In a vehicle's upper wishbone two mirrored legs join the inner pivots to the outer block that carries spring and ball joint. Measured from the pivot axis and the wishbone's centre line, each leg starts on the face of a 40 mm high steel pivot block, 20 mm out from the axis, 48 mm wide and centred 97.6 mm off the centre line, and both legs end side by side on the face of a steel block 80 mm wide and 45 high, 216 mm out. At full bump the spring bends each leg by 340 N m at its outer end, again and again, among stones and salt; four wishbones a year need eight legs.

The legs are welded between steel blocks and bent hard right at a weld, so I choose S355, which keeps its strength there. A round tube of 35 x 4 mm has a section modulus of 2,720 mm³ and sees 125 MPa. A 28 x 3 tube would see 255, too much for a weld under repeated load.

Cut at a slant, the tube's end is 37.7 mm wide. Two of them fit on the 80 mm block with about a millimetre between them, which puts each leg 19.5 mm off the centre line. From there to the pivot block it runs 196 mm out and 78 mm across: 211 mm long, with both ends mitred at 21.7 degrees. The two cuts are parallel, so a left leg is a right one turned over, and one saw setting makes all eight. Both blocks are higher than the tube, which leaves a ledge for the weld above and below.

The model, in build123d:

```python
"""Upper leg, drawn along x from the middle of its end on the pivot block."""

import math
from collections import namedtuple
from build123d import *

Section = namedtuple("Section", "w h wall")
LUG_T = 9.53
EYE = Section(40, 40, 0)
WHEEL_Z = 355
KINGPIN_X, BALL_RISE, BULKHEAD_Y = 925, 135, 130
Wishbone = namedtuple("Wishbone", "name pivot ball leg")
UPPER = Wishbone("Upper", (640, 705), (KINGPIN_X, WHEEL_Z + BALL_RISE), Section(35, 0, 4))  # it carries the spring
EYE_L = 48
PIVOT_FLANGE = 3
NOSE_L = 56
NOSE_BACK = 85
LEG_Y = 19.5
EYE_PLAY = 0.6
EYE_Y = BULKHEAD_Y - LUG_T / 2 - PIVOT_FLANGE - EYE_PLAY - EYE_L / 2


def sin(degrees):
    return math.sin(math.radians(degrees))


def cos(degrees):
    return math.cos(math.radians(degrees))


def sawn(section, length, mitre=0, lean=1):
    """A length of box, bar or round tube along x, both ends cut at the same mitre; with lean -1 they lean toward each other."""
    w, h, wall = section
    with BuildPart() as stock:
        with BuildSketch(Plane.YZ.offset(-w)):
            Rectangle(w, h) if h else Circle(w / 2)
            if wall:
                Rectangle(w - 2 * wall, h - 2 * wall, mode=Mode.SUBTRACT) if h else Circle(w / 2 - wall, mode=Mode.SUBTRACT)
        extrude(amount=length + 2 * w)
        split(bisect_by=Plane((0, 0, 0), z_dir=(cos(mitre), -sin(mitre), 0)), keep=Keep.TOP)
        split(bisect_by=Plane((length, 0, 0), z_dir=(cos(mitre), -sin(lean * mitre), 0)), keep=Keep.BOTTOM)
    add(stock.part)


def reach(bone):
    return math.dist(bone.pivot, bone.ball)


def leg_run(bone):
    """A wishbone leg's length and mitre."""
    along, across = reach(bone) - NOSE_BACK - NOSE_L - EYE.w / 2, EYE_Y - LEG_Y
    return math.hypot(along, across), math.degrees(math.atan2(across, along))


bone = UPPER

with BuildPart() as leg:
    sawn(bone.leg, *leg_run(bone))

result = leg.part
```
